On a spraying drone, this piece carries a two-blade folding rotor above its motor. From the motor's top face and axis, it meets a 19.94 mm pilot 5 mm high and four M5 threads on a 36 mm circle; on its upper face lies a 6 mm clamp plate with the same four holes, and the screws run through everything. Under that plate, 45 mm from the axis, two M8 threads hang down 12 mm, and their washers and lock nuts, 10.8 mm high together, must be slid in and tightened above the motor's 146 mm rim. It passes 465 N of thrust and 32 N m of peak torque, outdoors and wet with chemicals, at up to 2,600 rpm; 8,000 a year.

The nuts set the height. Thread and nut need 12 + 10.8 = 23 mm below the plate before a nut can start, and a 40 mm hub leaves another 17 mm for fingers and a spanner.

A plain ring does the rest. Its 20 mm bore centres on the motor's pilot. The outside is 56 mm, which leaves 28 - 18 - 2.55 = 7.4 mm of metal outside the screw holes. Those holes are 5.1 mm, close on M5, so that the screws also line up the plate above.

Peak torque is 32 / (4 x 0.018) = 444 N at each screw, which the clamped faces carry by friction. The stress is low, so 6061 is enough.

Everything is round and runs at speed, so I turn it from bar: bore, faces and outside come true to each other, which helps balance. It is then drilled and anodised, with 0.5 mm chamfers on its edges.

CAD program (FreeCAD, mm):

```python
"""Rotor hub."""

import FreeCAD as App
import Part
from FreeCAD import Vector

HUB_D, HUB_BORE, HUB_H, HUB_HOLE, HUB_SCREWS = 56, 20, 40, 5.1, [(18, 0), (0, 18), (-18, 0), (0, -18)]


def hub_bores(height):
    """Close holes, so that the screws centre the clamp plate on the hub."""
    return [Part.makeCylinder(HUB_HOLE / 2, height + 2, Vector(*spot, -1)) for spot in HUB_SCREWS]


d = HUB_D
height = HUB_H

ring = Part.makeCylinder(d / 2, height)
ring = ring.cut(Part.makeCylinder(HUB_BORE / 2, height + 2, Vector(0, 0, -1)))
ring = ring.makeChamfer(0.5, [e for e in ring.Edges if isinstance(e.Curve, Part.Circle)])
ring = ring.cut(hub_bores(height))

result = ring
Part.show(result)
```
